A double belt pulley on the wrapper's outlet drive runs on two 6001 bearings (12 x 28 x 8 mm) on a fixed 12 mm stud. We need the piece that goes between their inner rings.

From the stud's shoulder, the first inner ring lies from 0 to 8 mm and the second from 53 to 61 mm. An M5 screw and a washer at the stud's free end clamp the whole row against the shoulder. The outer rings sit against steps in the pulley that are 45 mm apart, so the clamping must not draw the inner rings closer than that. The inner rings measure 17.1 mm outside. The pulley's bore between the bearings is 24 mm and turns, while stud and inner rings stand still. The place is dry and closed in. One per machine, 120 a year.

Without a solid piece between the inner rings, the end screw would push them together while the pulley's steps hold the outer rings apart, and the balls would be squeezed. The spacer is therefore a plain tube exactly as long as the distance between those steps, 45 mm. Its length is the one size that matters, so both ends are faced on the lathe.

It is 304 stainless steel, drilled through and passivated. The 12.5 mm bore slides over the 12 mm stud with 0.25 mm all round. The outside is 16 mm: it bears on the inner rings only, which end at 17.1 mm, and stays 4 mm clear of the turning pulley.

The wall has a section of 78 mm², against about 14 mm² in the M5 thread, so the screw would yield long before the tube.

The model, in CadQuery:

```python
"""Twin spacer. Z runs along the stud; z = 0 is the end on the first inner ring, 8 mm from the stud's shoulder."""

import cadquery as cq

BELT_YS = (33, 69)
RISER_END = BELT_YS[1] + 15  # the double pulley's far face; BELT_YS are the middles of its two belts, all measured along the stud from a point 23 mm before its shoulder

# Takes the end screw's force from one inner ring to the other
result = cq.Workplane("XY").circle(8).circle(6.25).extrude(RISER_END - BELT_YS[0] - 6)
```
